Six AA cells (14.5 × 50.5 mm at most, 23 g each) lie across a toy robot's chest in this box, in series, and are changed from the robot's left; 20,000 a year. Measured back, up and left from a point low in the middle of the chest, it fastens to a right-hand beam with its inner face at −28.1 left and 4.8 mm holes at 0 back, 8 and 24 up, and to a left-hand beam with its face at 28.1 left and holes at 8 back, 16 and 32 up; a plate ends at −28.1 back, motors begin at 4.1 back except, from 3.9 up, in the last 10 mm on the left, and a gear case begins at 46.9 up within 12 mm of the middle. The door closes at 29.5 left with M2.5 screws at −1.3 back, −11.6 up and −20 back, 48.8 up, and push-on contacts and springs add 5.5 mm to a cell's length. A strap fuse, 10 × 2.5 mm, is soldered to the plus contact's tag; one 1.2 mm lead from its far end and one from the minus contact's tag leave to the right.

Front to back there are 32.2 mm. Two level columns of cells at 14.6 mm pitch would need 14.6 + 19 = 33.6 mm with their walls. Staggered, so that each cell nests between two others, they need 31.6 mm, and they fit under the gear case too.

The bay is 56 mm long: the cell plus 5.5 mm for contacts. It tapers toward its floor, where a cell of full size still has 0.16 mm to the wall. Ribs and slim posts, 11 mm high, hold the cells' inner ends, and small pips take the contacts.

Two studs on the floor are pressed into the right-hand beam, and a lug takes two pins from the left-hand one. So the box also ties the robot's sides together, but only lightly: friction alone holds the studs.

The upper ear for the door screws would foul the gear case if it ran the full length, so both ears start at 18 mm left. They hold melted-in inserts, since cells are changed often.

ABS and injection moulding suit a deep cup with walls of about 1.5 mm. Two small holes in the floor let the wires out.

In the box, only the springs and buttons deep in the bay show which way round each cell goes. One put in backwards rests its flat end on a pip, 1.4 mm high, while the button is 1.2 mm high: it stops at most 0.2 mm short, and the robot stays dead. That is too little to rely on. A cell whose minus end bulges that far still makes contact, is charged by the other five, and can leak or burst. So the door's designer is asked for raised signs on its outer face, 3 mm high and 0.3 mm proud, one on each cell's axis for the end that points left: + for the cells at 0, 14.6 and 29.2 mm up, and − for those at 7.3, 21.9 and 36.5 mm up. The box has no place where they could be read: its rim is 1.5 mm wide, and its floor lies 56 mm deep, under the contacts. It goes into no robot without a door that has them. A cell put in against the signs still runs the risk above.

CAD program (build123d, mm):

```python
"""Battery box."""

import math
from collections import defaultdict
from functools import cache
from build123d import *

PITCH = 8
BEAM = 7.8
HALF = BEAM / 2
HOLE = 4.8
RECESS_D, RECESS = 5.6, 0.5  # seat of a pin's collar or lip
RAMP = 35  # of a lip, and of the ledge behind which it catches: 15 to 20 N pull a pin or a peg
HOLE_DRAFT = 0.01  # of radius for each mm from a hole's middle
SLIT = 1.2
STUD_D, STUD_BEAD, STUD_ROOT, STUD_L, STUD_BORE, STUD_BOSS = 4.7, 4.9, 5.2, 3.8, 2.6, 6  # its halves spring into a hole
WALL = 1.6
DRAFT = 0.7
SLOPE = math.tan(math.radians(DRAFT))
INSIDE_R, RIB_R = WALL / 2, 0.5  # rounds where two walls meet, and at the root of a rib
INNER_X = 24
SIDE_X = 32
NECK_Y = 8
CELL_PITCH = 14.6
CELL_X = -5.6
CELL_SPOTS = [(CELL_X - k % 2 * CELL_PITCH * math.cos(math.pi / 6), k * CELL_PITCH / 2) for k in range(6)]
BOX_BACK = HALF - SIDE_X
BAY_L = 56
BOX_R = 9.5
GUIDE_H, NEST_D = 11, 2.1  # the ribs and posts that keep the cells in their places
BAY_FLOOR = BOX_BACK + WALL
BAY_TOP = BAY_FLOOR + BAY_L
BOX_STUDS, BOX_PINS, DOOR_SCREWS, DOOR_EAR = (8, 24), (16, 32), [(-1.3, -11.6), (-20, 48.8)], 7.6
PIP_D = 1.8
PIP_H = 1.4
PIP_AT = 5.2
TAG_AT = (-3.5, -5.8)
KEEPER_D = 5
INSERT_SUNK = 4
Z = Vector(0, 0, 1)


def turned(*points):
    """A solid of revolution about z, from (radius, z) points."""
    with BuildPart() as solid:
        with BuildSketch(Plane.XZ):
            Polygon(*points, align=None)
        revolve(axis=Axis.Z)
    return solid.part


def post(d, root, tip):
    """A round post, or the core of a hole, d across at its tip and drafted toward its root."""
    return turned((0, root), (d / 2 + SLOPE * abs(tip - root), root), (d / 2, tip), (0, tip))


def prism(outline, start, end, taper=DRAFT):
    """An outline that stands at z = start and narrows toward z = end."""
    with BuildPart() as solid:
        with BuildSketch(Plane.XY.offset(start)):
            add(outline)
        extrude(amount=end - start, dir=Z)
        walls = [face for face in solid.faces() if abs(face.normal_at().Z) < 0.5]
        draft(walls, Plane((0, 0, start), z_dir=(0, 0, end - start)), taper)
    return solid.part


def pocket(outline, mouth, floor, r=INSIDE_R, taper=DRAFT):
    """A drafted hollow whose walls meet its floor in a round."""
    with BuildPart() as hollow:
        add(prism(outline, mouth, floor, taper))
        fillet(hollow.edges().group_by(Axis.Z)[0 if floor < mouth else -1], r)
    return hollow.part


def slab(outline, low=-HALF, high=HALF, parting=0, taper=DRAFT):
    """An outline drafted both ways from its parting."""
    with BuildPart() as solid:
        add([prism(outline, parting, high, taper), prism(outline, parting, low, taper)])
    return solid.part


def rounded(x0, x1, y0, y1, r):
    with BuildSketch() as outline:
        with Locations(((x0 + x1) / 2, (y0 + y1) / 2)):
            RectangleRounded(x1 - x0, y1 - y0, r)
    return outline.sketch


def centred(w, h, r):
    return rounded(-w / 2, w / 2, -h / 2, h / 2, r)


def inside_corners(part):
    """The sharp edges at which two faces meet in a hollow."""
    faces, found = defaultdict(list), ShapeList()
    for face in part.faces():
        for edge in face.edges():
            faces[edge].append((face.normal_at(edge @ 0.5), edge % 0.5))
    for edge, sides in faces.items():
        (first, along), (second, _) = sides[0], sides[-1]
        if first.cross(second).dot(along) < -0.5:
            found.append(edge)
    return found


def cut_at(points, tool, rotation=(0, 0, 0)):
    with Locations(*points):
        add(tool, rotation=rotation, mode=Mode.SUBTRACT)


def add_at(points, feature, rotation=(0, 0, 0)):
    with Locations(*points):
        add(feature, rotation=rotation)


def row(count, start=None):
    start = -(count - 1) * PITCH / 2 if start is None else start
    return [start + k * PITCH for k in range(count)]


@cache
def pin_hole(far=0.1):
    """A hole through a beam, drafted from its middle, with a ramped recess at each end; far carries the upper recess on, through a shell."""
    r, seat, ledge = HOLE / 2, RECESS_D / 2, HALF - RECESS
    throat = ledge - (seat - r) / math.tan(math.radians(RAMP))
    mouth = r + HOLE_DRAFT * throat
    bore = [(seat, -ledge), (mouth, -throat), (r, 0), (mouth, throat), (seat, ledge)]
    return turned((0, -4), (seat + 0.03, -4), *bore, (seat + 0.03 + SLOPE * far, HALF + far), (0, HALF + far))


@cache
def stud(rise=0):
    """A slit stud with a bead near its tip, below z = 0, under a boss that rises so far."""
    r, bead, boss, bore = STUD_D / 2, STUD_BEAD / 2, STUD_BOSS / 2, STUD_BORE / 2
    top = [(boss, 0), (boss + SLOPE * rise, rise), (bore - SLOPE * rise, rise)] if rise else [(bore, 0)]
    shank = [(r - 0.2, -STUD_L), (bead, 0.6 - STUD_L), (bead, 1.1 - STUD_L), (r, 1.7 - STUD_L), (r, -RECESS), (STUD_ROOT / 2, 0)]
    with BuildPart() as solid:
        add(turned((bore + SLOPE * STUD_L, -STUD_L), *shank, *top))
        add(prism(centred(2 * STUD_BOSS, SLIT + 0.1, 0.2), -STUD_L, 0), mode=Mode.SUBTRACT)
    return solid.part


def bay_outline(r):
    """Round the six cells, so far from their axes."""
    return Face(Wire.make_polygon([CELL_SPOTS[k] for k in (0, 4, 5, 1)]).offset_2d(r))


def eared(r):
    """With an ear for each of the door's screws."""
    with BuildSketch() as outline:
        add(bay_outline(r))
        for screw, cell in zip(DOOR_SCREWS, (CELL_SPOTS[0], CELL_SPOTS[-1])):
            with Locations((Vector(screw) + Vector(cell)) / 2):
                SlotCenterToCenter(math.dist(screw, cell), DOOR_EAR, math.degrees(math.atan2(screw[1] - cell[1], screw[0] - cell[0])))
    return outline.sketch


def cusps():
    """Between neighbours at the bay's wall, with x outward."""
    ring = [Vector(CELL_SPOTS[k]) for k in (0, 2, 4, 5, 3, 1)]
    return [Plane((a + b) / 2, (b - a).cross(Z), Z).location for a, b in zip(ring, ring[1:] + ring[:1])]


def nests():
    """Between each three neighbouring cells."""
    return [sum(map(Vector, CELL_SPOTS[k : k + 3]), Vector()) / 3 for k in range(4)]


def contact_places(door):
    """Each contact's poles and place; the even cells have their plus end at the door."""
    z, way, spots = (BAY_TOP, -Z, CELL_SPOTS) if door else (BAY_FLOOR, Z, CELL_SPOTS[1:])
    pairs = [(Vector(*a, z), Vector(*b, z)) for a, b in zip(spots[::2], spots[1::2])]
    places = [("+-", Plane((a + b) / 2, b - a, way).location) for a, b in pairs]
    along = pairs[0][1] - pairs[0][0]
    ends = [(pole, Plane((*CELL_SPOTS[k], z), along * s, way).location) for pole, k, s in (("-", 0, -1), ("+", -1, 1))]
    return places if door else places + ends


def pip_spots(poles):
    return [(s * ((len(poles) - 1) * CELL_PITCH / 2 + PIP_AT), 0) for s in (1, -1)]


def pips(door):
    return [place * Pos(*spot, -0.1) * Solid.make_cylinder(PIP_D / 2, PIP_H + 0.1) for poles, place in contact_places(door) for spot in pip_spots(poles)]


def wire_spots():
    """On the bay's floor, under the minus contact's tag and under the far end of the strap fuse."""
    (_, minus), (_, plus) = contact_places(False)[-2:]
    return [(minus * Pos(*TAG_AT)).position, (plus * Pos(-TAG_AT[0], TAG_AT[1])).position]


@cache
def make_battery_box():
    """Two studs hold its floor to the right side, and two pins its lug to the left."""
    low, ear = INNER_X - HALF, BAY_TOP - INSERT_SUNK - 7.5
    with BuildPart() as box:
        add(slab(bay_outline(BOX_R), BOX_BACK, BAY_TOP, INNER_X))
        add(slab(eared(BOX_R - 1), ear, BAY_TOP, INNER_X))
        add(slab(rounded(HALF - 1, NECK_Y + HALF, BOX_PINS[0] - HALF, BOX_PINS[1] + HALF, 1), low, low + BEAM, INNER_X))
        add(pocket(bay_outline(BOX_R - WALL + 0.05), BAY_TOP, BAY_FLOOR, taper=0.55), mode=Mode.SUBTRACT)
        add_at([cusp * Pos(0, 0, BAY_FLOOR - 0.1) for cusp in cusps()], prism(rounded(3, 8.2, -0.7, 0.7, 0.3), 0, GUIDE_H, 0.55))
        fillet(inside_corners(box.part).filter_by(lambda e: e.center().Z < BAY_FLOOR + GUIDE_H - 1), RIB_R)
        add(pips(False))
        add_at(nests(), post(NEST_D, BAY_FLOOR - 0.1, BAY_FLOOR + GUIDE_H))
        add_at([(0, y, BOX_BACK) for y in BOX_STUDS], stud())
        cut_at([(NECK_Y, y, INNER_X) for y in row(3, BOX_PINS[0])], pin_hole())
        cut_at(DOOR_SCREWS, post(KEEPER_D + 0.3, BAY_TOP + 0.1, BAY_TOP - INSERT_SUNK))
        cut_at(DOOR_SCREWS, post(3.2, BAY_TOP, ear + 1.5))
        cut_at(wire_spots(), post(1.4, 0.1, -WALL - 0.1))
    return box.part


result = make_battery_box()
```
